The ship's crane picks up our underwater robot by one handle on its back, and that handle is this part. The worst pull is 10.9 kN, which already includes three times the weight for snatch.

Heights are from the line of its two M12 bolts, which lie level and 210 mm apart along the robot. Each bolt passes through two parallel beams whose inner faces are 56 mm apart, and the handle goes between them. The beams' top edges are 22 mm above the bolts, and the hull's crown is at 40 mm. A 36 mm sling has to pass through the handle above the beams, and the hook must be easy to catch from a boat.

It shouldn't cut the sling. Salt water, sun and knocks from the hook are daily life. Two a year.

The handle is an arch milled from one piece of 6061, with no weld in the lifting path. It is 56 mm thick and fills the gap between the beams, so the bolts work in shear and don't bend.

The bar is 52 mm deep. With the hook in the middle, and counting no help from the legs, the moment is 10,900 × 210 / 4 = 572 N m. The rounded section sees about 25 MPa, a tenth of yield. Grip and knocks set this size, and strength comes with it.

The top stands 125 mm above the bolts, 85 mm clear of the hull, where a hook can find it. Under the bar the opening is 158 mm wide and leaves 51 mm above the beams for the 36 mm sling. The edges of both side faces are rounded to 12 mm to spare the sling, and the opening's upper corners to 20 mm. It is tumbled and painted red, to be seen from a boat.

The arch's two outer top corners are rounded to 20 mm as well. Left square, each would have a sharp edge 32 mm long across the handle, which tumbling only dulls and which could cut a sling looped round a leg.

CAD program (build123d, mm):

```python
"""Lifting bail. The red arch that takes the crane's hook. Drawn flat: Y is the height in the hull, and the line of the two bolts lies at Y = 220."""

from build123d import *

CLEAR = {3: 3.4, 4: 4.5, 5: 5.5, 6: 6.6, 8: 9, 10: 11, 12: 13.5}
BAIL_T = 56
BAIL_BAR = 52
BAIL_TOP = 345
BAIL_EDGE = 12
BAIL_PINS = (-35, 175)
BAIL_PIN_Z = 220
DOWN = (Align.CENTER, Align.CENTER, Align.MAX)


def spots(points, z=0, way=1):
    """Places on the level z whose own Z points up (1) or down (-1), toward the screw's head."""
    return [Pos(x, y, z) * Rot(0 if way > 0 else 180, 0, 0) for x, y in points]


def drill(places, d, depth):
    with Locations(*places):
        Cylinder(d / 2, depth, align=DOWN, mode=Mode.SUBTRACT)


middle, span, rise = sum(BAIL_PINS) / 2, BAIL_PINS[1] - BAIL_PINS[0], BAIL_TOP - BAIL_PIN_Z
with BuildPart() as bail:
    with BuildSketch() as side:
        with Locations((middle, BAIL_PIN_Z)):
            Rectangle(span + BAIL_BAR, rise, align=(Align.CENTER, Align.MIN))
            Rectangle(span - BAIL_BAR, rise - BAIL_BAR, align=(Align.CENTER, Align.MIN), mode=Mode.SUBTRACT)
        fillet([v for v in side.vertices() if v.Y > BAIL_PIN_Z + 1], 20)  # the opening's upper corners and the arch's outer ones, to spare the sling
        with Locations(*((x, BAIL_PIN_Z) for x in BAIL_PINS)):
            Circle(BAIL_BAR / 2)
    extrude(amount=BAIL_T)
    fillet([e for face in bail.faces().filter_by(Plane.XY) for e in face.edges()], BAIL_EDGE)
    drill(spots([(x, BAIL_PIN_Z) for x in BAIL_PINS], BAIL_T), CLEAR[12], BAIL_T)

result = bail.part
```
